An energy meter hangs on the upper lip of a 35 mm rail. This part slides in the back of its housing and snaps behind the lower lip when the meter is pushed home. A 1.0 x 5.5 mm screwdriver draws it down 3 mm to release, with at most 30 N. It must not fall out, even if the screwdriver pulls 100 N at the end of travel.

In mm, y runs back from the rail's front face and z up from the housing's bottom:

- Lower lip: y 0 to 1, edge at z 25.7.
- Track: 12.4 wide, 4 deep, open behind and below.
- Side slots: 18.4 wide overall, 2.3 deep, at z 0–3.3 and z 17–23, closed above. Between them the room is 20.2 wide.
- Coil spring: Ø4.8, bore 3.4, axis y 0, z 8–21, lower end on the housing; 7 N at rest, 3.4 N/mm.
- Screwdriver ramp: meets y 0 at z 4.3.

Rooms reach 55 °C. We make 50,000 a year.

It slides dry on the housing and its arms must flex, so I mould it in acetal.

The tip rests at z 27.5; the lip presses it down until they overlap by about 0.9 mm. Behind it a 45° ramp starts at z 25.1, so the lip lands on it and drives the latch down. The catch's front slopes 1.1 mm over 3.4 mm and wedges the lip against the housing. Drawn 3 mm, the tip clears the edge by 1.2 mm, at 7 + 3 x 3.4 = 17 N plus friction.

Two arms 2.2 mm thick carry barbs 19.6 mm across. Each bends in 0.6 mm to pass the lower slot, then stands relaxed. At 100 N an arm sees 50/(2.2 x 1.9) = 12 MPa, and the barb's 1.6 mm offset adds 52 MPa in bending. Together that is 64 MPa: about acetal's yield at 23 °C, but a third over the roughly 48 MPa it keeps at 55 °C, if the housing's side wall gives no support, so it needs a pull test at 55 °C.

A window takes the spring's rear half, and a 2 x 1.1 mm tongue inside the coils keeps it from dropping out behind. The screwdriver's slot is 7 x 2 mm.

CAD program (build123d, mm):

```python
"""Latch. The rail's front face, the brief's y 0, is at y = 35 here."""

from build123d import *

HEIGHT = 86
DEPTH = 39
DRAFT = 0.6
GAP = 0.3
MID = HEIGHT / 2
RAIL_Y = 35
RECESS = 35.4
RAIL_SLOT = 1.3
CATCH_REACH = 2.2
WEDGE = 3.4
CATCH_RAMP = 2.4  # it starts below the recess's lower edge, so that the widest rail lands on it
RAIL_LOW = MID - RECESS / 2
PLAY = 0.2
TAIL_SLOT = (7, 2)
TAIL_Z = 3.4
LATCH_W, FLANGE_W, FLANGE_T, ARM_T, BARB = 12, 18, 1.9, 2.2, 0.8
BARB_Z, ARM_ROOT_Z, STOP_Z = 6.3, 17, 23
SPRING_D = 4.8
SPRING_LENGTH = 13
SPRING_Z = 8
MANDREL = (2, 1.1, 6)
CUT = Mode.SUBTRACT


def pad(spots, size, y0, y1, draft=DRAFT, corner=0):
    """Pads or pockets at (x, z) spots that narrow from y0 to y1; size is a diameter, (wide, high) or a list of corners."""
    way = 1 if y1 < y0 else -1
    with BuildPart() as pads:
        with BuildSketch(Plane((0, y0, 0), (way, 0, 0), (0, -way, 0))):
            with Locations([(way * x, z) for x, z in spots]):
                if isinstance(size, list):
                    Polygon(*[(way * x, z) for x, z in size], align=None)
                elif not isinstance(size, tuple):
                    Circle(size / 2)
                elif 2 * corner == size[0]:
                    SlotOverall(size[1], size[0], rotation=90)
                else:
                    RectangleRounded(*size, corner) if corner else Rectangle(*size)
        extrude(amount=abs(y1 - y0), taper=draft)
    return pads.part


def across(points, x0, x1, draft=0):
    """An outline of (y, z) or (y, z, radius) corners, drawn out from x0 to x1."""
    with BuildPart() as prism:
        with BuildSketch(Plane.YZ.offset(x0)) as outline:
            Polygon(*[p[:2] for p in points], align=None)
            for y, z, radius in (p for p in points if len(p) == 3):
                fillet(outline.vertices().sort_by_distance((y, z, 0))[0], radius)
        extrude(amount=abs(x1 - x0), dir=(x1 - x0, 0, 0), taper=draft)
    return prism.part


front, back, tip = RAIL_Y + PLAY, DEPTH - 0.1, RAIL_LOW + CATCH_REACH
side, slit = FLANGE_W / 2, (FLANGE_W - LATCH_W) / 2 - ARM_T
with BuildPart() as latch:
    # Body, with the ramp and the sloping catch that wedges the TH35 rail's lower lip against the recess's floor
    add(across([(front, GAP), (back, GAP), (back, tip - CATCH_RAMP), (back - CATCH_RAMP, tip), (RAIL_Y + RAIL_SLOT, tip), (front, tip - WEDGE)], -LATCH_W / 2, LATCH_W / 2))
    add(pad([(0, MID + GAP)], (LATCH_W, 2 * MID), front, back), mode=Mode.INTERSECT)
    # Flanges and barbed arms
    with BuildSketch(Plane.XZ.offset(-front)):
        Polygon((LATCH_W / 2 - 1, GAP), (side, GAP), (side, BARB_Z - slit), (LATCH_W / 2 - 1, BARB_Z - slit), align=None)
        Polygon((side - ARM_T, BARB_Z), (side + BARB, BARB_Z), (side + BARB, BARB_Z + 0.6), (side, BARB_Z + 3), (side, STOP_Z),
                (LATCH_W / 2 - 1, STOP_Z), (LATCH_W / 2 - 1, ARM_ROOT_Z), (side - ARM_T, ARM_ROOT_Z), align=None)
        mirror(about=Plane.YZ)
    extrude(amount=-FLANGE_T)
    # Window for the spring, a mandrel that keeps it in, slot for a screwdriver
    add(pad([(0, SPRING_Z + SPRING_LENGTH / 2 - 0.5)], (SPRING_D + 2 * PLAY, SPRING_LENGTH + 1), front, back, -DRAFT), mode=CUT)
    add(pad([(0, SPRING_Z + SPRING_LENGTH - MANDREL[2] / 2)], (MANDREL[0], MANDREL[2] + 1), front, front + MANDREL[1], 0))
    add(pad([(0, TAIL_Z)], TAIL_SLOT, front, back, -DRAFT), mode=CUT)

result = latch.part
```
